- One sits on each end of a servo motor's stator stack, under the coils. It keeps the wire off the steel and guides it during needle winding.
- Datum: the stack's end face, plus outward.
- Stack: 33.2 mm bore, twelve teeth 3.8 wide, slots out to radius 25.3. Three 1.6 mm holes on radius 25.9, 120 degrees apart, each in line with a tooth.
- Slot liners of paper stand 2.5 mm out of the stack, and must be kept from sliding endwise.
- Coils: 0.6 mm wire, 40 turns, from radius 18.15 to 25, with heads up to 5.3 mm. At one end of the stack a circuit board lies at 5.7 mm.
- Around it: a 55.5 mm bore up to 3.5 mm, then one of 52.3. The rotor inside is 32.4 mm across.
- Class H winding, 180 °C, potted in epoxy.
- 40,000 a year.

Thin walls, tight slots and 180 °C point to PPS-GF40, injection moulded.

The base is a 2 mm ring with the stack's own slots, 53.6 mm across. Over each tooth it rises to 2.5 mm with rounded edges, so the wire turns without being nicked.

Two fences hold the coil heads: an outer wall 0.9 mm thick, and a tab 4.8 mm wide at each tooth's tip. Both reach 5.7 mm, just above the wire, and the tabs support the board. The wall is 51.9 mm outside, because the space narrows to 52.3 mm there.

The slots run on 2.7 mm deep under wall and tabs. These rebates stop the liners endwise, with 0.2 mm to spare.

Three 1.5 mm pegs locate the piece until the wire holds it. They are uniform round the circle, so one moulding serves both ends.

The model, in FreeCAD:

```python
"""End insulator."""

import FreeCAD as App
import Part
from FreeCAD import Vector
from math import radians, sqrt, tan

Z = Vector(0, 0, 1)


def turned(point, angle):
    return App.Rotation(Z, angle).multVec(point)


CORE_DRAFT = 3
TEETH = 12
TOOTH_PITCH = 360 / TEETH
STATOR_BORE, TOOTH_W, SLOT_MOUTH, SHOE_R, SLOT_FROM, YOKE_R, SLOT_R = 33.2, 3.8, 2, 17.4, 17.9, 25.3, 0.3
PEG_R = 25.9
PEG_D = 1.5
PEG_H = 2
PEGS = 3
OVERHANG = 2.5
LINER_PLAY = 0.2  # at each end, to the floor of the insulator's rebate


class INSULATOR:
    d, bore, t, h = 53.6, 33.4, 2, 5.7
    wall, wall_d = 0.9, 51.9
    tab_r, tab_t, tab_w = 17.45, 1, 4.8
    draft = 0.5


BOND = 0.05


def lean(length, angle):
    return length * tan(radians(angle))


def polar(shape, count, start=0):
    """Copies of the shape, evenly spaced about the Z axis."""
    return [shape.rotated(Vector(0, 0, 0), Z, start + k * 360 / count) for k in range(count)]


def rectangle(x, length, width, z):
    """A rectangular wire centred on (x, 0, z)."""
    a, b = length / 2, width / 2
    corners = [(x - a, -b, z), (x + a, -b, z), (x + a, b, z), (x - a, b, z)]
    return Part.makePolygon([Vector(*p) for p in corners + corners[:1]])


def make_slot(height):
    """One slot about +x, from its mouth to the yoke."""
    yoke_x = sqrt(YOKE_R**2 - (TOOTH_W / 2) ** 2)
    flank = [turned(Vector(x, TOOTH_W / 2, 0), -TOOTH_PITCH / 2) for x in (SLOT_FROM, yoke_x)]
    side = [Vector(STATOR_BORE / 2 - 1, -SLOT_MOUTH / 2, 0), Vector(SHOE_R, -SLOT_MOUTH / 2, 0), *flank]
    points = [Vector(p.x, -p.y, 0) for p in reversed(side)] + side
    yoke = Part.Arc(points[-1], Vector(YOKE_R, 0, 0), points[0]).toShape()
    outline = Part.Wire(Part.makePolygon(points).Edges + [yoke])
    slot = Part.Face(outline).extrude(Vector(0, 0, height))
    corners = [
        e for e in slot.Edges
        if e.BoundBox.ZLength > height / 2 and abs(e.CenterOfMass.y) > SLOT_MOUTH
    ]
    return slot.makeFillet(SLOT_R, corners)


def liner_rebates():
    """The slots run on under the insulator's wall and tabs, which catch the liners' ends."""
    return polar(make_slot(OVERHANG + LINER_PLAY), TEETH, TOOTH_PITCH / 2)


def make_crown():
    """The wire turns over its round edges."""
    s = INSULATOR
    r = OVERHANG - s.t
    y = TOOTH_W / 2 - BOND - r
    x, low, high = s.tab_r, s.t - r, s.t + r
    outline = Part.Wire([
        Part.LineSegment(Vector(x, -y, low), Vector(x, y, low)).toShape(),
        Part.Arc(Vector(x, y, low), Vector(x, y + r, s.t), Vector(x, y, high)).toShape(),
        Part.LineSegment(Vector(x, y, high), Vector(x, -y, high)).toShape(),
        Part.Arc(Vector(x, -y, high), Vector(x, -y - r, s.t), Vector(x, -y, low)).toShape(),
    ])
    return Part.Face(outline).extrude(Vector(YOKE_R - s.tab_r, 0, 0))


def make_end_insulator():
    s = INSULATOR
    inner, outer, taper = s.wall_d / 2 - s.wall, s.wall_d / 2, lean(s.h - s.t, s.draft)

    plate = Part.makeCylinder(s.d / 2, s.t).cut(Part.makeCylinder(s.bore / 2, s.t))

    base = Vector(0, 0, s.t)
    wall = Part.makeCone(outer, outer - taper, s.h - s.t, base).cut(
        Part.makeCone(inner, inner + taper, s.h - s.t, base)
    )

    tab = Part.makeLoft(
        [
            rectangle(s.tab_r, s.tab_t, s.tab_w, s.t),
            rectangle(s.tab_r, s.tab_t - 2 * taper, s.tab_w - 2 * taper, s.h),
        ],
        True,
        True,
    )

    insulator = plate.multiFuse([wall] + polar(make_crown(), TEETH) + polar(tab, TEETH)).removeSplitter()
    insulator = insulator.cut(liner_rebates())

    peg = Part.makeCone(PEG_D / 2 - lean(PEG_H, CORE_DRAFT), PEG_D / 2, PEG_H, Vector(PEG_R, 0, -PEG_H))
    return insulator.multiFuse(polar(peg, PEGS, 90)).removeSplitter()


result = make_end_insulator()
Part.show(result)
```
